- Gives a rubber lip seal a track to run on, on the aluminium trunnion of a robot's tilting wrist.
- Trunnion: 45 mm diameter, 24 long. Distances count from the shoulder at its root.
- A ball bearing's inner ring, 45 bore, sits from 15 to 22 and needs something to stop against.
- Lip seal 48 × 58 × 7 from 7 to 14, its lip at about 11.5. It is already in its housing when this slides over from the trunnion's free end.
- Motion: 125° to and fro, up to 255°/s, in grease, with dirt outside.
- 400 are needed each year.

Aluminium would soon be grooved by a lip with grit under it, so the track is a separate hard ring. With 45 inside and 48 outside, only 1.5 mm of wall is left. That is too thin for a hardened skin over a soft core, so I take 100Cr6, which hardens right through. It is turned from tube and then ground inside and out, which also removes the distortion from hardening.

The bore is 44.97 mm: a press of 0.03 mm holds the ring without a key or glue. Its 15 mm reach from the shoulder to the bearing and stop it.

The lip arrives from the free end, so that outer edge has a lead 0.5 mm high at 20°, about 1.4 mm long. The lip then runs at 11.5 mm, 2.1 mm clear of the lead, on the full diameter.

The stop sets the height of that lead. A bearing this slim, with 45 bore, needs an end face at least 47 mm across, and 0.5 mm leaves just that. A lead 0.8 mm high would leave only 46.4 mm, and the rounded corner of the bearing's inner ring could ride over the edge. So low a lead may not gather the lip by itself, so the lip goes on over a fitting cone that sits on the trunnion against the ring, 48 mm across at that end, and comes off before the bearing goes on.

CAD program (FreeCAD, mm):

```python
"""Seal ring. z = 0 is the end toward the bearing, with the lip's lead; z = 15 stands against the trunnion's shoulder."""

import math
import FreeCAD as App
import Part
from FreeCAD import Vector

LEAD_IN = 20
TRUNNION = (45, 24)

# hardened and plunge-ground: the track of the wrist's lip seal; the low lead leaves the bearing a face 47 across
outside = 48 / 2
inside = (TRUNNION[0] - 0.03) / 2
length = 15
edge = 0.3
lead = 0.5  # the corner that the seal's lip rides up

# (radius, z)
outline = [
    (outside - lead, 0),
    (outside, lead / math.tan(math.radians(LEAD_IN))),
    (outside, length - edge),
    (outside - edge, length),
    (inside + edge, length),
    (inside, length - edge),
    (inside, edge),
    (inside + edge, 0),
]
points = [Vector(r, 0, z) for r, z in outline]
profile = Part.Face(Part.makePolygon(points + points[:1]))

result = profile.revolve(Vector(0, 0, 0), Vector(0, 0, 1), 360)
Part.show(result)
```
